This part is the right-hand frame member of a tracked robot used on dry floors, 500 a year. Positions are x rearward from the drive axis and h above the floor. A deck lies on top, its underside at h = 83.1, with M3 screws at x = 7, 37 and 100, 7 mm inboard of the member's outer face. A 33 mm gear motor sits against the inner face: 9 mm boss at x = 0, h = 29.3, and M3 screws at x = ±13, h = 34.3. A tray is screwed to the inner face with M3 at x = 77 and 97, h = 51.2. Two M4 wheel axles stand at h = 21.95, x = 71.5 and 120.2; the rear one must adjust to take up any slack shorter than one 9.2 mm track link. The track pulls the rear axle forward with up to 26 N, 24 mm outboard. Keep 12 mm clear of the floor; the track passes 5 mm outboard.

One piece of 1.9 mm 5052 sheet holds the motor and both axles, so a single laser cut sets their spacing. It is then bent, drilled, deburred and anodised.

Two 12 mm flanges turn inward under the deck. With the screws 7 mm in, a nut's corners just clear the end of the 3.8 mm outer bend. Slits 1.4 mm wide beside the bends keep the sheet from tearing.

One link changes the loop by 9.2 mm and so moves the rear axle by 4.6 mm. Its slot allows 5 mm.

The axle load makes 26 × 24 = 620 N mm. With the axle fully back, 17 mm of plate height remains above and below the slot: 620 / (17 × 1.9² / 6) = 61 MPa, against a yield of about 160 MPa.

The lower edge stays at h = 16 or above. Three windows lighten the upper part, and the rear ones keep clear of the bend. A 9.3 mm hole centres the motor by its boss.

The part in CadQuery (millimetres):

```python
"""Side plate right."""

import math
import cadquery as cq

SHEET = 1.9  # the stock gauge for 2 mm
BEND_R = SHEET  # the least for this alloy on the brake
BEND_OUT = BEND_R + SHEET
M3_CLEAR = 3.4
M4_CLEAR = 4.5
PITCH = 9.2
KNUCKLE_R = 1.6
TREAD = 2.8
TEETH = 18
PITCH_R = PITCH / 2 / math.sin(math.pi / TEETH)
IDLER_D = 35
PLATE_OUT = 58
SPROCKET_Z = TREAD + PITCH_R
ROLLING_R = IDLER_D / 2 + KNUCKLE_R + 0.05  # from an idler's axis to the pins of a straight run
AXLE_Z = TREAD + ROLLING_R  # both idlers stand on the ground run
IDLER_AT = {"middle": (71.5, AXLE_Z), "rear": (120.2, AXLE_Z)}
TENSION_SLOT = 5  # more than the 4.6 that one link makes, so that any track can be set
MOTOR_OFFSET = 5
MOTOR_BOSS_D = 9
MOTOR_SCREW_R = 13
DECK_TOP = 85
DECK_UNDER = DECK_TOP - SHEET
DECK_SCREW_X, DECK_SCREW_Y = (7, 37, 100), 51
WEB_TOP = DECK_UNDER - 0.5
FLANGES, FLANGE_W = [(1, 46), (85, 117.5)], 12  # the rear flange runs past the last window, so that its slit leaves the tail strong
RELIEF_W, RELIEF_DEPTH = 1.4, 1  # slits beside the bends
FLANGE_ROOT = DECK_UNDER - BEND_OUT
PLATE_TAIL = [(130.5, WEB_TOP, 1.5), (128.5, 73.5, 1.5), (62, 62, 3), (55.5, 55, 4), (59.5, 48.5, 2), (64, 48.5, 2), (68.5, 55, 1.5),
              (103.5, 55, 1.5), (109, 47, 2), (118.5, 46, 2)]
PLATE_KEEL = [(131, 22, 4), (128, 16, 3), (112, 16, 3), (106, 24, 3), (88, 24, 3), (82, 16, 3), (62, 16, 3), (50, 25, 3), (24, 25, 3),
              (14, 16, 3)]
PLATE_NOSE = [(-13.5, 16, 2), (-22, 30, 3), (-24.5, 39.5, 1.5), (-0.5, 50, 1), (10, 70, 2), (2, 78, 2)]
WINDOW_TOP, WINDOW_END = 76.5, 115  # the rear windows keep clear of the bend and its last slit
PLATE_WINDOWS = [[(25.5, 75, 2), (65, 75, 1.5), (59, 64.5, 5), (33, 48, 2), (17.5, 48, 2), (15, 55.5, 2)],
                 [(73.5, WINDOW_TOP, 1.5), (96, WINDOW_TOP, 1.5), (93, 71, 1.5), (67, 66.5, 1.5)],
                 [(100, WINDOW_TOP, 1), (WINDOW_END, WINDOW_TOP, 1), (WINDOW_END - 0.5, 74, 1), (97, 71, 1)]]
TAIL_HOLE, NOSE_HOLE, END_HOLE_D = (124.5, 77.5), (-19.5, 36.5), 4
TRAY_SCREW_X, TRAY_SCREW_Z = (77, 97), 51.2


def outline(corners):
    """A closed wire of straight sides; a corner with a third number is rounded to that radius."""
    points = [cq.Vector(*c[:2]) for c in corners]
    ends = []
    for k, corner in enumerate(corners):
        at, radius = points[k], corner[2] if len(corner) > 2 else 0
        back, on = (points[k - 1] - at).normalized(), (points[(k + 1) % len(points)] - at).normalized()
        half = math.acos(max(-1, min(1, back.dot(on)))) / 2
        run = radius / math.tan(half)
        crown = at + (back + on).normalized() * (radius / math.sin(half) - radius) if radius else None
        ends.append((at + back * run, crown, at + on * run))
    last = ends[-1][2]
    wire = cq.Workplane("XY").moveTo(last.x, last.y)
    for start, crown, end in ends:
        if (start - last).Length > 1e-6:
            wire = wire.lineTo(start.x, start.y)
        if crown is not None:
            wire = wire.threePointArc((crown.x, crown.y), (end.x, end.y))
        last = end
    return wire.close()


def flange(x0, x1, reach):
    """A right-angle bend and its flange, from x0 to x1: the web ends at FLANGE_ROOT, the flange rises to z = reach."""
    s = math.sqrt(0.5)
    return (
        cq.Workplane("YZ", origin=(x0, FLANGE_ROOT, 0))
        .moveTo(0, 0)
        .threePointArc((BEND_OUT * s, BEND_OUT - BEND_OUT * s), (BEND_OUT, BEND_OUT))
        .lineTo(BEND_OUT, reach)
        .lineTo(BEND_R, reach)
        .lineTo(BEND_R, BEND_OUT)
        .threePointArc((BEND_R * s, BEND_OUT - BEND_R * s), (0, SHEET))
        .close()
        .extrude(x1 - x0)
    )


def side_plate_web():
    """The upright web, with the flanges' tongues reaching up to FLANGE_ROOT."""
    (front0, front1), (rear0, rear1) = FLANGES
    slit, round_end = FLANGE_ROOT - RELIEF_DEPTH, RELIEF_W / 2
    rise = lambda x: [(x, slit, round_end), (x + RELIEF_W, slit, round_end), (x + RELIEF_W, WEB_TOP, 0.5)]
    top = [(front0, FLANGE_ROOT), (front1, FLANGE_ROOT), *rise(front1),
           (rear0 - RELIEF_W, WEB_TOP, 0.5), (rear0 - RELIEF_W, slit, round_end), (rear0, slit, round_end),
           (rear0, FLANGE_ROOT), (rear1, FLANGE_ROOT), *rise(rear1)]
    web = outline([*top, *PLATE_TAIL, *PLATE_KEEL, *PLATE_NOSE]).extrude(SHEET)
    for window in PLATE_WINDOWS:
        web = web.cut(outline(window).extrude(SHEET))
    m3_holes = [(x, SPROCKET_Z + MOTOR_OFFSET) for x in (-MOTOR_SCREW_R, MOTOR_SCREW_R)] + [(x, TRAY_SCREW_Z) for x in TRAY_SCREW_X]
    holes = cq.Workplane("XY")
    web = web.cut(holes.pushPoints([TAIL_HOLE, NOSE_HOLE]).circle(END_HOLE_D / 2).extrude(SHEET))
    for points, radius in [
        ([(0, SPROCKET_Z)], MOTOR_BOSS_D / 2 + 0.15),
        (m3_holes, M3_CLEAR / 2),
        ([IDLER_AT["middle"]], M4_CLEAR / 2),
    ]:
        web = web.cut(cq.Workplane("XY").pushPoints(points).circle(radius).extrude(SHEET))
    slot = cq.Workplane("XY").pushPoints([IDLER_AT["rear"]]).slot2D(TENSION_SLOT + M4_CLEAR, M4_CLEAR).extrude(SHEET)
    return web.cut(slot)


def make_side_plate_right():
    """The outer face lies on z = 0, and the flanges turn inward, to +z."""
    plate = side_plate_web()
    for x0, x1 in FLANGES:
        plate = plate.union(flange(x0, x1, FLANGE_W))
    deck_holes = (
        cq.Workplane("XZ", origin=(0, DECK_UNDER, 0))
        .pushPoints([(x, PLATE_OUT - DECK_SCREW_Y) for x in DECK_SCREW_X])
        .circle(M3_CLEAR / 2)
        .extrude(SHEET)
    )
    return plate.cut(deck_holes)


result = make_side_plate_right()
```
